- Seals and grips two motor leads where they pass from a robotic finger into the electronics bay of a prosthetic hand.
- Gate in the metal frame: a straight-sided slot 4 mm wide and 10 mm deep, open at the back of the hand, where a lid with a gasket later closes it.
- Leads: two fine stranded wires, about 0.8 mm each, crossing the slot on its centreline, 2.2 mm from its floor.
- Along the leads there is 2.3 to 3 mm of free slot, least at the little finger.
- A finger must come off with its leads and plug still attached.
- The leads move on the finger's side at every bend; none of that may reach the plug.
- Splashes and sweat outside, dry electronics inside.
- 1,200 a year.

The slot is open at the back, so the seal can be a flat piece that slides in sideways with the leads already through it. That lets the finger leave with its plug on.

It is cut by laser from 1.5 mm silicone sheet. A plain outline needs no mould, and a change of lead costs nothing. The outline is 4 × 10 mm, the slot's own size, so its edge lies flush with the frame and the lid's gasket closes over it.

One 1.2 mm hole sits 2.2 mm from the floor end, in line with the leads. It is smaller than the pair, so it grips them and takes the pull of each bend. There is no slit to leak: the leads are threaded before their plug is fitted. Silicone sealant beds the piece in the slot and fills the gaps between the two round wires.

The part in build123d (millimetres):

```python
"""Gate grommet. The origin is the middle of the leads' hole: the slot's floor lies at Y = +2.2, its open back at Y = -7.8, and Z runs along the leads."""

from build123d import *

WIRE_HOLE_AT = (-3.6, -3.7)
KNUCKLE_Y = 6
FRAME_BACK = -5.5
GATE_FLOOR = 4.5
GATE_W = 4
GROMMET_T, GROMMET_BORE = 1.5, 1.2  # tight on their leads


def outline(*corners):
    """A polygon from corners (u, v) or (u, v, radius)."""
    turn = sum(a[0] * b[1] - a[1] * b[0] for a, b in zip(corners, corners[1:] + corners[:1]))
    with BuildSketch() as sketch:
        Polygon(*[corner[:2] for corner in corners[::1 if turn > 0 else -1]], align=None)
        for u, v, radius in (corner for corner in corners if len(corner) == 3):
            fillet(sketch.vertices().sort_by_distance((u, v, 0))[0], radius)
    return sketch.sketch


def window(u0, u1, v0, v1, radius=None):
    return outline(*[(u, v, radius) if radius else (u, v) for u, v in ((u0, v0), (u1, v0), (u1, v1), (u0, v1))])


def grommet(shape, thickness, bore):
    """Threaded on before the plug is fitted, and bedded in silicone sealant, which also fills the gaps between the leads."""
    with BuildPart() as part:
        extrude(shape, thickness)
        Hole(bore / 2)
    return part.part


y = KNUCKLE_Y + WIRE_HOLE_AT[1]

result = grommet(window(-GATE_W / 2, GATE_W / 2, FRAME_BACK - y, GATE_FLOOR - y), GROMMET_T, GROMMET_BORE)
```
